Two fire hoses feed a robot's water cannon and its mist system. This part joins the two inlets and splits the water again. Volume is 30 a year.

It lies across the hull. Flat end plates close it and bolt to the hull, and they leave 774 mm between them. Measured from the middle, the inlets point to the rear, 120 mm to each side. The cannon's outlet points up, 335 mm to the left. The mist outlet points down, 265 mm to the right. All four are welded pipe stubs, 78 mm outside with a 62 mm bore.

A drain cock and a relief valve, both M16 × 1.5, belong at the lowest side near the middle.

The cannon takes 40 L/s. Pressure is 10 bar, with surges to 16. The water may be dirty, and the part stays wet for long periods.

Branches leave in three directions, so flat faces are worth more than a round section. I use 100 × 100 × 8 mm square tube, sawn to 774 mm. As drawn, with 12 mm corners, each face has 76 mm of flat, enough for a 62 mm bore without a saddle-shaped cut. But cold-formed stainless tube with this wall comes with corners of 16 to 24 mm, which leave only 52 to 68 mm. A 78 mm stub with a flat foot then stands 1 to 4 mm clear of the tube at its sides. So each stub must be made 4 mm longer, and its foot ground to the tube's corners, before it is welded on. The bores are then milled through one wall each.

A square tube pays for its flats in bending. At 16 bar the walls bend most at the corners: 1.6 × 92² / 12 is 1,130 N·mm per mm of length, or 106 MPa in 8 mm. With 8 MPa of direct pull that makes about 115 MPa away from the bores, which the welded stubs stiffen, against some 200 MPa yield for 304. A thinner wall would lose this margin quickly.

Inside, 40 L/s flows at under 6 m/s. Two M16 × 1.5 threads go through the underside, 40 mm to each side of the middle. Stainless steel needs no coating inside.

The part in CadQuery (millimetres):

```python
"""Manifold."""

import cadquery as cq

SIDES = (-1, 1)
HULL_Y = 407
HULL_T = 8
HULL_IN = HULL_Y - HULL_T
PIPE_BORE = 62
MANIFOLD = 100
MANIFOLD_WALL = 8
MANIFOLD_END_T = 10
SHIM_T = 2
INLET_Y = 120
MIST_VALVE_Y = -265
MANIFOLD_TAPS_Y = (-40, 40)
SWIVEL_Y = (335, 505)


def make_box_tube(w, h, wall, length):
    bore = (
        cq.Workplane("XZ")
        .rect(w - 2 * wall, h - 2 * wall)
        .extrude(length / 2, both=True)
        .edges("|Y")
        .fillet(wall / 2)
    )
    return (
        cq.Workplane("XZ")
        .rect(w, h)
        .extrude(length / 2, both=True)
        .edges("|Y")
        .fillet(1.5 * wall)
        .cut(bore)
    )


inlets = (
    cq.Workplane("YZ")
    .pushPoints([(side * INLET_Y, 0) for side in SIDES])
    .circle(PIPE_BORE / 2)
    .extrude(-MANIFOLD)
)
mist_valve = cq.Workplane("XY").center(0, MIST_VALVE_Y).circle(PIPE_BORE / 2).extrude(-MANIFOLD)
swivel = cq.Workplane("XY").center(0, SWIVEL_Y[0]).circle(PIPE_BORE / 2).extrude(MANIFOLD)
taps = (
    cq.Workplane("XY")
    .pushPoints([(0, y) for y in MANIFOLD_TAPS_Y])
    .circle(16 / 2)
    .extrude(-MANIFOLD)
)

manifold = (
    make_box_tube(MANIFOLD, MANIFOLD, MANIFOLD_WALL, 2 * (HULL_IN - SHIM_T - MANIFOLD_END_T))
    .cut(inlets)
    .cut(mist_valve)
    .cut(swivel)
    .cut(taps)
)

result = manifold
```
